Two belt lifts in a robot each need a carriage on a rail block. One raises a vertical rod, the other a flat arm plate; one design must serve both.

Datum: centre of the block's face; u toward the belt, v away from the block, z up. The arm's lift takes the carriage turned half round about v.

- Block: four M4 threads on a 26 mm square.
- Rod: 25 mm diameter, axis at v = 25. Its clamp cap, or the arm plate, takes M4 screws at u = ±18, z = 0 and −20.
- Belt clamp plate behind: M4 threads at u = 23.5 and 48.5, z = ±9.
- Cable-chain bracket in front: M4 at u = 41, z = ±22.
- Pulley flanges, u = 26 to 46, stand 0.4 mm past the block's face and overlap the carriage's upper and lower ends at the stroke's limits.
- Room: u from −27 to 60, 70 mm tall.
- Belt pull: 200 N peak.
- 120 a year.

Everything on the lift meets here, so accuracy between the rod and the block's face matters most. Milling aluminium from two sides gives it in two settings.

The body is 78 × 64 mm and ends 0.5 mm short of the rod's axis. With a matching cap, that leaves a split that can close. If four M4 screws pull 1,500 N each, friction holds 2 × 0.15 × 6,000 = 1,800 N against the 200 N peak.

The block's screws lie partly under the rod. Their 8 mm counterbores leave an 11.5 mm floor, which sinks the heads below the groove. They must go in before the rod. The clamp's threads clear these counterbores.

On the belt side, both corners of the rear face are relieved by 3 mm, so the pulley flanges pass with at least 2.6 mm to spare. This lets the carriage travel past the pulleys' edges and lengthens the stroke.

The part in FreeCAD (millimetres):

```python
"""Carriage. The origin is on the rod's axis, level with the block's centre: x = -u, y = v - 25. FRONT points toward the block."""

import FreeCAD as App
import Part
from FreeCAD import Vector

UP = Vector(0, 0, 1)
FRONT = Vector(0, -1, 0)
PITCH = {3: 0.5, 4: 0.7, 5: 0.8, 6: 1, 8: 1.25, 12: 1.75}
CORE = {3: 2.5, 4: 3.3, 5: 4.2, 6: 5, 8: 6.8, 12: 10.2}
CLEAR = {3: 3.4, 4: 4.5, 5: 5.5, 6: 6.6, 8: 9}
RUN_OUT = 3  # pitches of core hole under a blind thread
PROFILE = 30
ROD_D = 25
ROD_Y = 125
COLUMN_Y = 57
GUIDE_BLOCK = (34, 28, 61)
GUIDE_PITCH = 26
RAIL_Y = COLUMN_Y + PROFILE / 2
CARRIAGE_Y = RAIL_Y + GUIDE_BLOCK[1]
CARRIAGE_X = (-54, 24)
CARRIAGE_H = 64
CARRIAGE_FLOOR = 11.5
PULLEY_RELIEF = (-22, 17, 3)  # in the carriage's face, for the pulleys' flanges: from x, from z, depth
CLAMP_GAP = 1
CAP_HOLES = [(x, z) for x in (-18, 18) for z in (-10, 10)]
CAP_DROP = 10  # on a carriage the cap sits low, so that its threads clear the counterbores of the guide block's screws
CLAMP_HOLES = [(x, z - CAP_DROP) for x, z in CAP_HOLES]
GUIDE_HOLES = [(x * GUIDE_PITCH / 2, z * GUIDE_PITCH / 2) for x in (-1, 1) for z in (-1, 1)]
BELT_X = 36
BELT_CLAMP_HOLES = [(-BELT_X + x, z) for x in (-12.5, 12.5) for z in (-9, 9)]
CHAIN_HOLES = [(-41, z) for z in (-22, 22)]


def drill(shape, d, points, way, depth):
    return shape.cut([Part.makeCylinder(d / 2, depth, Vector(*p), way) for p in points])


def tap(shape, d, points, way, depth):
    """Blind threads."""
    shape = drill(shape, d, points, way, depth)
    return drill(shape, CORE[d], points, way, depth + RUN_OUT * PITCH[d])


def rod_jaw(x0, x1, depth, h):
    """One half of a split clamp on the rod, whose axis is z; it reaches from the split to y = -depth."""
    thickness = depth - CLAMP_GAP / 2
    jaw = Part.makeBox(x1 - x0, thickness, h, Vector(x0, -depth, -h / 2))
    middle = -depth + thickness / 2
    corners = [e for e in jaw.Edges if abs(e.CenterOfMass.y - middle) < 1e-3]
    jaw = jaw.makeFillet(3, corners)
    return drill(jaw, ROD_D, [(0, 0, -h / 2)], UP, h)


def pulley_relief(k):
    """Open to two sides, at the upper (k = 1) or lower corner of the carriage's face."""
    (x, z, deep), out, end = PULLEY_RELIEF, CARRIAGE_X[0] - 10, CARRIAGE_H / 2 + 10
    y = CARRIAGE_Y - ROD_Y
    relief = Part.makeBox(x - out, deep, end - z, Vector(out, y, min(k * z, k * end)))
    corner = Vector(x, y + deep / 2, k * z)
    return relief.makeFillet(7, [e for e in relief.Edges if (e.CenterOfMass - corner).Length < 1e-3])


depth = ROD_Y - CARRIAGE_Y
carriage = rod_jaw(*CARRIAGE_X, depth, CARRIAGE_H)
for k in (-1, 1):
    carriage = carriage.cut(pulley_relief(k))
through = GUIDE_HOLES + BELT_CLAMP_HOLES
carriage = drill(carriage, CLEAR[4], [(x, 0, z) for x, z in through], FRONT, depth)
carriage = drill(carriage, 8, [(x, 0, z) for x, z in through], FRONT, depth - CARRIAGE_FLOOR)
carriage = tap(carriage, 4, [(x, -CLAMP_GAP / 2, z) for x, z in CLAMP_HOLES + CHAIN_HOLES], FRONT, 12)

result = carriage
Part.show(result)
```
